In a swimming toy fish this piece turns a crank's rotation into the tail's beat. It swings on an upright 2 mm hinge pin, the datum, with z = 0 at half height. The crank's axis is 18 mm ahead, and its 2.5 mm pin circles at 6 mm radius, standing from z = 3.8 to 6.4 above an arm whose top is at 3.8. A hollow tail knuckle closes round the lever from above and below; its front wall lies between about x = 6.4 and 7.8 and must be driven without slack, while the pin's collar rests at z = 6.2. A housing wall stands at x = 28.2. If a child forces the tail at the end of its stroke, the crank pin pushes sideways 17 mm from the hinge; 20 N must be borne. It runs wet at 3.4 beats a second; 200,000 a year.

Sliding on a pin in water without grease points to acetal, moulded in one piece. The slot is 2.7 mm wide for the 2.5 mm pin, and long enough to leave 0.4 mm beyond the pin at both ends of its travel. The arm is 2 mm thick, from z = 4.2 to 6.2, which clears the crank by 0.4 mm.

With 1.9 mm on each side of the slot, the arm is 6.5 mm wide. Those rails are the weak section: at 20 N I estimate about 50 MPa, close to what acetal stands, so this load is the limit. The neck at x = 8 sees 20 x 9 / 5.9 = 31 MPa.

A web 12.4 mm tall and 4.2 mm wide keys into the knuckle and carries the 2.1 mm hinge bore. I core it out from below to walls of about 1.1 mm. The top is flat but for the bore's 0.3 mm lead-in, so slot, web and the straight bore all lie in one half of the mould, and the other half needs only a small cone for the lead-in.

The part in build123d (millimetres):

```python
"""Slotted lever."""

from build123d import *

DRAFT = 0.6  # ribs and hidden walls
BOSS_DRAFT = 1.0
LEAD = 0.3  # lead-in of bores and spigots
CRANK_X, CRANK_R = 18, 6
PLAY = 0.1
LEVER_Z, LEVER_W, LEVER_WEB, WEB_WALL, WEB_FRONT, SLOT_W = (4.2, 6.2), 6.5, 4.2, 1.1, 8, 2.7  # bears 0.34 N m on the knuckle at dead centre
HINGE_D = 2


def level(z):
    return Plane.XY.offset(z)


def socket(x, y, mouth, end, d, lead=LEAD):
    """An upright bore from z = mouth to z = end, with a lead-in."""
    plane = Plane((x, y, mouth), z_dir=(0, 0, end - mouth))
    return Solid.make_cylinder(d / 2, abs(end - mouth), plane) + Solid.make_cone(d / 2 + lead, d / 2, lead, plane)


under, top = LEVER_Z
with BuildPart() as lever:
    with BuildSketch(level(top)):
        Circle(LEVER_WEB / 2)
        with Locations((WEB_FRONT / 2, 0)):
            Rectangle(WEB_FRONT, LEVER_WEB)
    extrude(amount=-2 * top, taper=DRAFT)
    with BuildSketch(level(under)):
        with Locations((CRANK_X, 0)):
            SlotCenterToCenter(2 * CRANK_R + 0.6, LEVER_W)
        Polygon((WEB_FRONT - 0.3, -LEVER_WEB / 2), (CRANK_X - CRANK_R - 0.3, -LEVER_W / 2), (CRANK_X - CRANK_R - 0.3, LEVER_W / 2),
                (WEB_FRONT - 0.3, LEVER_WEB / 2), align=None)
        with Locations((CRANK_X, 0)):
            SlotCenterToCenter(2 * CRANK_R + 0.6, SLOT_W, mode=Mode.SUBTRACT)
    extrude(amount=top - under)
    with BuildSketch(level(-top)):
        with Locations((LEVER_WEB / 2 + 0.1, 0)):
            RectangleRounded(WEB_FRONT - LEVER_WEB / 2 - WEB_WALL - 0.2, LEVER_WEB - 2 * WEB_WALL, 0.5, align=(Align.MIN, Align.CENTER))
    extrude(amount=top + under, taper=BOSS_DRAFT, mode=Mode.SUBTRACT)
    add(socket(0, 0, top, -top, HINGE_D + PLAY), mode=Mode.SUBTRACT)

result = lever.part
```
